An outlet door must stay where a hand leaves it, whichever way the duct hangs. The door turns on a pin through a curled knuckle, and we want friction there. Please design a spring that presses on the knuckle with about 170 N and also bonds the door to the panel electrically.

Origin: on the panel, under the hinge axis; y away from the outlet.

- The knuckle has an outside radius of 4 and is 40 wide. Its lowest line is 1.5 above the panel, at y 0.
- Hinge leaves to both sides leave 41 mm between them.
- The panel is 1.5 steel and takes two 3 mm rivets at y 24, 20 apart.
- The shut door's liner comes as near as y -4.5. A folded flap begins at y 32.

The door swings 180 degrees, a few times a year. Indoors; 2,000 a year.

The room is 1.5 high and 36 long, so the spring is a flat leaf lying under the knuckle. Stainless 301 in spring temper is strong enough and keeps a clean face for the bond.

The leaf is 0.8 thick and 38 wide. A foot of 10 mm takes the two rivets. From its root at y 20 the arm rises by 2 degrees to touch the knuckle right under its axis. The tip turns down by 15 degrees, so the knuckle cannot catch it.

The preload comes from the root's bend: it is made steeper than it sits, by 6.5 degrees at most, so fitting the door pushes the tip down by up to about 2.3. At 170 N the root sees 170 × 20.2 / (38 × 0.8² / 6) = 850 MPa. That is high, but the door moves seldom. The force itself needs a test. On a stiff root, a push of 2.3 takes 3 × 190,000 × (38 × 0.8³ / 12) × 2.3 / 20.2³ = 260 N, and the root sees 1,300 MPa, about its yield. Give in the foot, the panel and the hinge lowers that by an unknown amount. On a stiff root 170 N needs only 1.5, or 4.3 degrees. So start the test at 4.3 degrees and bend the root steeper, to 6.5 at most, until the leaf presses with 170 N; make the leaves to that angle.

The blank is laser-cut, then bent in a simple press tool.

The part in CadQuery (millimetres):

```python
"""Door spring. It lies on the face panel, at z = 0, and presses on the door's knuckle with about 170 N: the door stays where it is put, whichever way the duct hangs. It is drawn as it sits, pressed down; its root is made steeper."""

from math import cos, isclose, radians, sin
import cadquery as cq

SHEET = 1.5
HEIGHT = 82
FOOT_Z = 8  # underside of the duct's housing
TOP_Z = FOOT_Z + HEIGHT
CORNER_R = 1  # of small blanks
FACE_Z = TOP_Z - SHEET  # top of the face panel
LEAF_RIVET_HOLE = 3.1
SPRING_T, SPRING_R, SPRING_W = 0.8, 3.2, 38  # the leaf that brakes and bonds the door's knuckle
SPRING_FOOT, SPRING_ANGLE, SPRING_LEAD, SPRING_LIP = 10, 2, 15, 1.5
SPRING_ARM = (TOP_Z - FACE_Z - SPRING_T - (2 * SPRING_R + SPRING_T) * (1 - cos(radians(SPRING_ANGLE)))) / sin(radians(SPRING_ANGLE))
SPRING_ROOT = SPRING_ARM * cos(radians(SPRING_ANGLE)) + (2 * SPRING_R + SPRING_T) * sin(radians(SPRING_ANGLE))
SPRING_RIVET_Y, SPRING_RIVET_PITCH = 24, 20


def chord(radius, heading, angle):
    """From start to end of a bend that sets off along heading and turns by angle."""
    length = 2 * radius * sin(radians(abs(angle) / 2))
    direction = radians(heading + angle / 2)
    return length * cos(direction), length * sin(direction)


spring = (
    cq.Workplane("YZ")
    # underside, from the foot to the lip
    .moveTo(SPRING_ROOT + SPRING_FOOT, 0)
    .hLine(-SPRING_FOOT)
    .tangentArcPoint(chord(SPRING_R + SPRING_T, 180, -SPRING_ANGLE))
    .polarLine(SPRING_ARM, 180 - SPRING_ANGLE)
    .tangentArcPoint(chord(SPRING_R, 180 - SPRING_ANGLE, SPRING_ANGLE + SPRING_LEAD))
    .polarLine(SPRING_LIP, 180 + SPRING_LEAD)
    # upper side, back to the foot
    .polarLine(SPRING_T, 90 + SPRING_LEAD)
    .polarLine(SPRING_LIP, SPRING_LEAD)
    .tangentArcPoint(chord(SPRING_R + SPRING_T, SPRING_LEAD, -SPRING_ANGLE - SPRING_LEAD))
    .polarLine(SPRING_ARM, -SPRING_ANGLE)
    .tangentArcPoint(chord(SPRING_R, -SPRING_ANGLE, SPRING_ANGLE))
    .hLine(SPRING_FOOT)
    .close()
    .extrude(SPRING_W / 2, both=True)
    .edges()
    .filter(lambda edge: isclose(edge.Length(), SPRING_T, abs_tol=1e-5))
    .fillet(CORNER_R)
)
rivet_holes = (
    cq.Workplane("XY", origin=(0, SPRING_RIVET_Y, 0))
    .rarray(SPRING_RIVET_PITCH, 1, 2, 1)
    .circle(LEAF_RIVET_HOLE / 2)
    .extrude(SPRING_T)
)

result = spring.cut(rivet_holes)
```
